This hand lever seats and frees the left side of a plug-in card. Sizes in mm from its pivot axis; heights from the card's underside.

- Seated, a chassis bar 6 thick has its inner edge 11 outboard and its rear face 1.4 in front of the pivot. The lever pulls against its rear to seat the card and pushes on its front to free it, over a 60° swing.
- It must give 200 N at the bar from 50 N on the hand.
- It turns on a 4.94 pin through a fixed flange, 6.8 to 18 up. The pin's head is 6.4 across and 1.2 high, and its other end is no bigger. The flange has a forward-facing stop abreast of the pivot, 4.2 to 7 inboard.
- It carries a latch pawl, 11.2 tall, on a 2.5 m6 dowel 5.4 outboard and 30.6 in front. The pawl's spring, 36 in front, is 3.5 across and 7.4 long when fitted.
- Transceivers slide out 7.25 up, from 13.7 inboard.
- Stay above the underside and within 67 in front.
- 4,000 a year.

The shape combines a jaw, a pocket and a handle, so it is die-cast in zinc and chrome plated. Only the pivot and dowel holes are finished afterwards.

The hook bears 14.7 mm from the pivot, and the handle reaches 79 mm inboard. A hand at 68 mm gives 50 × 68 / 14.7 = 231 N. The handle is a blade whose top is 6 mm up, so transceivers pass 1.25 mm above it. Its root carries about 50 × 58 / (4 × 12.6² / 6) = 27 MPa, counting only the upper 4 mm of its thickness.

The head is 19 mm high and lies outboard of the ports. Two cheeks, 11.6 mm apart, straddle the flange and the pawl with 0.2 mm on each side. The wall that joins them butts on the flange and ends the closing swing. A peg on this wall seats the spring. The dowel's hole is 2.48 mm, a press fit.

The part in CadQuery (millimetres):

```python
"""Left lever. The origin is on the pivot axis, 2 mm above the card's underside."""

import math

import cadquery as cq

LEVER_H = 19
HANDLE_T = 4
BLEND_R = 3
DRAFT = 1
BELLY, BELLY_SLOPE, CORE_AT, CORE_R = 1.8, 30, (0, -38.5), 7.5      # the handle's underside, cored out under the head
HEAD = [(-6.8, -47.5, 2.5), (4.5, -39.5, 20), (11.7, -30.5, 2), (11.7, -10.8, 1), (7.3, -9.9, 1), (7.3, -7.2, 1), (9.3, -5, 2),
        (9.3, 1.8, 2.2), (14.8, -1.6, 0.6), (15.9, -0.2, 0.6), (9.5, 11.4, 10), (-6.8, 7, 7)]
HANDLE = [(-79, -52.8, 3.9), (-2, -52.8, 22), (11, -36, 3), (10, -31), (7, -33), (-6, -33), (-7.5, -40, 6), (-79, -44.6, 3.9)]
POCKET_Z, POCKET_X, POCKET_FRONT, BUTT_Y = (4.6, 16.2), -4.5, -38.5, 0
LEVER_WINDOWS, LEVER_WINDOW_H = [(-7.4, 3), (-18.6, 10)], 9.5
PIVOT_D = 5
RIVET_D = 6.4
RIVET_H = 1.2
PAWL_AT = (5.4, -30.6)
PAWL_Z = sum(POCKET_Z) / 2
PIN_SEAT = 2.48
HEEL_X, HEEL_Y, SPIGOT_D, SPIGOT_L, SPIGOT_GAP = -2.5, -5.4, 2.2, 2, 0.55
PAWL_SPRING = (3.5, 0.5, PAWL_AT[0] + HEEL_X - POCKET_X)


def rounded(corners):
    """A polygon; a corner's third number is its radius."""
    points = [cq.Vector(c[0], c[1], 0) for c in corners]
    face = cq.Face.makeFromWires(cq.Wire.makePolygon(points, close=True))
    for point, (_, _, *radius) in zip(points, corners):
        if radius:
            vertex = min(face.Vertices(), key=lambda v: (v.Center() - point).Length)
            face = face.fillet2D(radius[0], [vertex])
    return cq.Workplane(obj=face.outerWire()).toPending()


def drafted(corners, height):
    """An outline extruded up or down from the parting plane z = 0, with draft."""
    return rounded(corners).extrude(height, taper=DRAFT)


def lever_pocket(reach):
    """The room between the lever's cheeks, open to the outside and to the rear, with the wall's two windows."""
    length, height = 60, POCKET_Z[1] - POCKET_Z[0]
    spread = 2 * reach * math.tan(math.radians(DRAFT))
    pocket = (
        cq.Workplane("YZ", origin=(POCKET_X, POCKET_FRONT + length / 2, PAWL_Z))
        .rect(length, height)
        .workplane(offset=reach)
        .rect(length + spread, height + spread)
        .loft()
    )
    wall = cq.Workplane("YZ", origin=(POCKET_X, 0, PAWL_Z))
    pocket = pocket.union(wall.center(BUTT_Y + 10, 0).rect(20, height).extrude(-2.5))
    for y, width in LEVER_WINDOWS:
        pocket = pocket.union(wall.center(y, 0).rect(width, LEVER_WINDOW_H).extrude(-2.5))
    spigot = cq.Solid.makeCone(
        SPIGOT_D / 2 + 0.1,
        SPIGOT_D / 2,
        PAWL_SPRING[2] - SPIGOT_L - SPIGOT_GAP,
        pnt=cq.Vector(POCKET_X, PAWL_AT[1] + HEEL_Y, PAWL_Z),
        dir=cq.Vector(1, 0, 0),
    )
    return pocket.cut(cq.Workplane(obj=spigot))


def lever_blend():
    """The fillet between the head's nose and the flat top of the handle."""
    nose = drafted(HEAD[:3] + [(HEAD[2][0], -20, 2), (HEAD[0][0], -20, 2)], LEVER_H / 2)
    foot = cq.selectors.BoxSelector((-50, -70, HANDLE_T - 0.1), (50, 0, HANDLE_T + 0.1))
    return (
        nose.union(cq.Workplane().box(200, 200, HANDLE_T, centered=(True, True, False)))
        .edges(foot)
        .fillet(BLEND_R)
        .intersect(rounded(HANDLE).offset2D(-1.2).extrude(LEVER_H / 2))
    )


side = -1
machined = True

lever = rounded(HANDLE).extrude(HANDLE_T, taper=2 * DRAFT).faces(">Z").edges().fillet(1)

outline = rounded(HANDLE).val()
inset = outline.offset2D(-BELLY * math.tan(math.radians(BELLY_SLOPE)), "intersection")[0]
belly = cq.Solid.makeLoft([outline, inset.moved(cq.Location((0, 0, -BELLY)))])
core = cq.Solid.makeCone(CORE_R + 1, CORE_R, BELLY, pnt=cq.Vector(*CORE_AT, -BELLY))
lever = lever.union(cq.Workplane(obj=belly)).cut(cq.Workplane(obj=core))

lever = lever.union(drafted(HEAD, LEVER_H)).faces(">Z").edges().fillet(0.25)
lever = lever.union(lever_blend()).cut(lever_pocket(25))
lever = lever.cut(
    cq.Workplane().pushPoints([(0, 0, 0), (0, 0, LEVER_H)]).cylinder(2 * RIVET_H, RIVET_D / 2 + 0.2)
)
if machined:
    lever = lever.cut(cq.Workplane(origin=(0, 0, -5)).circle(PIVOT_D / 2).extrude(LEVER_H + 10))
    lever = lever.cut(cq.Workplane(origin=(*PAWL_AT, -5)).circle(PIN_SEAT / 2).extrude(LEVER_H + 10))

result = lever if side > 0 else lever.mirror("YZ")
```
